The front of a battery vehicle's chassis is an 8 mm steel deck with a round nose. Its free edge needs stiffening, and the gap under it should look closed.

- Datum: centre of the nose, at the deck's underside. The deck's edge is a half circle of radius 350 mm, then runs straight back on both sides.
- Side plates, with outer faces 350 mm from the middle, begin 80 mm behind the centre. Their front corners are bent, with an outside radius of 14 mm. The part should reach them.
- A steering head turns below, about an axis 180 mm ahead of the centre. One piece of it sweeps a radius of 150 mm right up to the deck.
- Its arm passes under the edge, with screw heads 47 mm below the deck.
- A fixed post for the steering spring hangs from the deck, 325 mm to the left of the middle and 55 mm behind the centre. It is 20 mm thick, and the spring's hook reaches 13 mm from its axis.
- Indoor use, with occasional knocks.
- 300 a year.

An upright band welded under the deck's edge does both jobs. I make it from 6 mm S235, laser-cut as a strip and rolled to a half circle of 350 mm outside radius. Two straight legs of 82.5 mm run back to the side plates. One strip avoids joints in the visible nose.

The legs' length follows from the side plates' bent corners. Legs of 80 mm would end level with the plates' front and leave a gap of 2.5 mm at the band's inner face and 14 mm at its outer face. At 82.5 mm each leg's inner edge touches the bend; the groove left outside, 11.5 mm wide at the outer face, is filled with weld and ground flush.

Height is set from below. At 34 mm the band stays 13 mm above the arm's screw heads, and standing on edge it is far stiffer against sagging than the flat plate alone.

Inside, the steering head comes closest straight ahead. The band's inner face lies 344 mm from the nose centre, so 164 mm from the steering axis, and the sweeping piece reaches 150. That leaves 14 mm. The spring's post is nearer, 9 mm from the left leg, and the hook round it 6 mm, but the post is fixed and the spring pulls away from the band. The outer face is flush with the deck, which gives a plain corner to weld and coat with the chassis.

CAD program (build123d, mm):

```python
"""Rim. The nose points to -y, with its centre at x = 0, y = -630. The lower edge lies on z = 0, so the deck's underside is at z = 34."""

from functools import cache
from build123d import *

PLATE = 6
HEAVY = 8
HALF = 350  # half the width, and the radius of the nose
NOSE_Y = -630  # centre of the nose
DECK_Z = 300
UNDER_Z = DECK_Z - HEAVY
RIM_Z = 258
SKIRT_Y = -550  # front of the side plates
LEG_Y = SKIRT_Y + 2.5  # here the legs' inner edges touch the side plates' bent corners; weld fills the groove outside


def outline(corners, plane=Plane.XY):
    """A face through corners (x, y), or (x, y, radius) where they are rounded."""
    with BuildSketch(plane) as face:
        Polygon(*[c[:2] for c in corners], align=None)
        for x, y, radius in [c for c in corners if len(c) == 3]:
            fillet(face.vertices().sort_by_distance((x, y, 0))[0], radius)
    return face.sketch


def oblong(x0, x1, y0, y1, radius=0, plane=Plane.XY):
    return outline([(x, y, radius) if radius else (x, y) for x, y in ((x0, y0), (x1, y0), (x1, y1), (x0, y1))], plane)


def cut(sketch, depth):
    """Cuts a sketch out of the piece in hand, so far to each side of its plane."""
    extrude(sketch, amount=depth, both=True, mode=Mode.SUBTRACT)


def plan(inset, rear):
    """The round nose with its straight sides, seen from above."""
    with BuildSketch() as face:
        with Locations((0, NOSE_Y)):
            Circle(HALF - inset)
        add(oblong(-HALF, HALF, NOSE_Y, 0), mode=Mode.SUBTRACT)
        add(oblong(inset - HALF, HALF - inset, NOSE_Y, rear))
    return face.sketch


@cache
def make_rim():
    with BuildPart() as rim:
        extrude(plan(0, LEG_Y), amount=UNDER_Z - RIM_Z)
        cut(plan(PLATE, LEG_Y), UNDER_Z)
    return rim.part


result = make_rim()
```
